On a stacker's mast, a light post guides a hanging cable chain, and this foot lets the post and its arm be taken off the mast's crossbar. The arm is a 25 mm square steel tube that ends on the foot's front; measured from the arm's axis and seen from behind, the pad behind the foot has two M8 threads 32 mm to the right and 12 mm above and below, is 10 mm thick and 50 mm high, and a clamp plate begins 14 mm to the left. Post, arm and chain weigh about 3 kg and hang 104 mm in front of the foot, indoors; 60 feet are needed a year.

A weight of 30 N at 104 mm is only about 3 N m, so access and neighbours shape this foot more than strength does.

It is a flat plate of S355, 61 x 50 x 10 mm, laser-cut with its two 9 mm holes. The arm is welded to its front on three sides only: at the left the plate stands out just 0.5 mm past the tube, too little for a fillet, and the seams above, below and at the right are ample for 3 N m. To the left the plate ends 13 mm from the arm's axis, which leaves 1 mm to the clamp plate, so both screws go on the right. At 32 mm from the axis, a 16 mm washer still has 11.5 mm to the side of the tube, enough for the weld and a key.

The height follows the pad. The two right-hand corners, which stand free, are rounded by 5 mm. With 10 mm of plate and a washer, an M8 x 20 screw reaches 8.4 mm into the pad and does not come through.

CAD program (CadQuery, mm):

```python
"""Guide foot, seen from behind. x = 0 is the truck's middle; the arm's axis is at x = -120, y = 0. The arm is welded to the face z = 0; the face z = 10 lies on the pad."""

import cadquery as cq

CLEARANCE = {3: 3.4, 4: 4.5, 5: 5.5, 6: 6.6, 8: 9, 10: 11, 12: 13.5, 16: 17.5}
CROSSBAR = 50
GUIDE_FOOT = (-133, -72, 10)
GUIDE_SCREWS = [(-88, z) for z in (-12, 12)]


def guide_plate(hole):
    left, right, thickness = GUIDE_FOOT
    return (
        cq.Workplane("XY")
        .center((left + right) / 2, 0)
        .rect(right - left, CROSSBAR)
        .extrude(thickness)
        .edges("|Z and >X")
        .fillet(5)
        .cut(cq.Workplane("XY").pushPoints(GUIDE_SCREWS).circle(hole / 2).extrude(thickness))
    )


result = guide_plate(CLEARANCE[8])
```
